In a bench syringe pump, a ball screw raises the piston. This part joins the ball nut to the push tube and keeps both from turning. Datum: screw axis and the nut's upper face.

- Ball nut: flange below the datum, six 5.5 mm holes on a 38 mm circle at 0, 45, 135, 180, 225 and 315° (0° is right).
- Push tube: M22 × 1 at its foot, which lands on the nut.
- Guides: two nickel-plated steel plates, 40.5 mm either side of the axis, greased.
- Sensor flag: held by two M3 screws 12 mm apart, 10 mm up, on a face 40 mm behind the axis.
- Limit sensors: on the right plate, from 34.5 mm behind the axis and from 28.5 mm to its right.
- Travel: 252 mm. The part is then the upper stop, against a block 272 mm above the lowest datum.
- Load: 33 N m of torque and 36.5 kN of thrust at overload.
- 400 a year.

The nut tries to turn with the screw, and the two plates can hold it. I mill the carrier from CuSn12 bronze, which slides well on the greased plates. At 80.6 mm wide it has 0.2 mm of play each side.

Within that play it twists until opposite flanks touch. Square flanks would scrape with their corners, so they fall away by 0.5 mm over the last 8 mm, blended with a 150 mm radius. Contact then lies about 19 mm either side of the axis, and each flank takes 33,000 / 38 = 870 N.

The M22 × 1 thread runs right through the 20 mm height, so the tube's foot reaches the nut and the thrust bypasses the screws. The six M5 threads carry the torque: 33,000 / (6 × 19) = 290 N each.

The body ends 30 mm behind the axis, 4.5 mm short of the sensors. Only a lug 28 mm wide reaches back to 40 mm for the flag, and it passes beside them.

The part in CadQuery (millimetres):

```python
"""Carrier. Slides between the side plates, which keep the ball nut from turning."""

import math
import cadquery as cq

PITCH = {3: 0.5, 4: 0.7, 5: 0.8, 6: 1, 8: 1.25}  # ISO coarse threads
BLOCK_W = 81
CARRIER_H, CARRIER_W, CARRIER_D, CARRIER_R, LUG = 20, BLOCK_W - 0.4, 60, 7.5, (28, 40)
CROWN = (0.5, 8, 150)  # the carrier's flanks fall away toward their ends: depth, length, radius
NUT_BOLTS = [(19 * math.cos(math.radians(a)), 19 * math.sin(math.radians(a))) for a in (0, 45, 135, 180, 225, 315)]
TUBE_D = 22
FLAG_SCREWS, FLAG_TAP = [(-6, 10), (6, 10)], 7


def outline(points):
    """A closed sketch; a third number rounds that corner."""
    corners = [p[:2] for p in points]
    sketch = cq.Sketch().polygon(corners + corners[:1])
    for x, y, radius in [p for p in points if len(p) == 3]:
        sketch = sketch.reset().vertices(cq.selectors.NearestToPointSelector((x, y, 0))).fillet(radius)
    return sketch.reset()


def tapped(body, plane, places, d, depth, pitch=None):
    """Blind tapped holes, drilled three pitches deeper than the thread."""
    pitch = pitch or PITCH[d]
    body = body.copyWorkplane(plane).pushPoints(places).circle(d / 2).cutBlind(depth)
    return body.pushPoints(places).circle((d - pitch) / 2).cutBlind(depth + 3 * pitch)


def carrier_outline():
    w, d, lug = CARRIER_W / 2, CARRIER_D / 2, LUG[0] / 2
    fall, run, radius = CROWN
    half = [(w - fall, -d, 2), (w, run - d, radius), (w, d - run, radius), (w - fall, d, 2), (lug, d, CARRIER_R), (lug, LUG[1], 2)]
    return outline(half + [(-x, y, r) for x, y, r in reversed(half)])


carrier = (
    cq.Workplane("XY")
    .placeSketch(carrier_outline())
    .extrude(CARRIER_H)
    .moveTo(0, 0)
    .circle(TUBE_D / 2)
    .cutThruAll()
    .pushPoints(NUT_BOLTS)
    .circle(5 / 2)
    .cutThruAll()
)
carrier = tapped(carrier, cq.Workplane("XZ", origin=(0, LUG[1], 0)), FLAG_SCREWS, 3, FLAG_TAP)

result = carrier
```
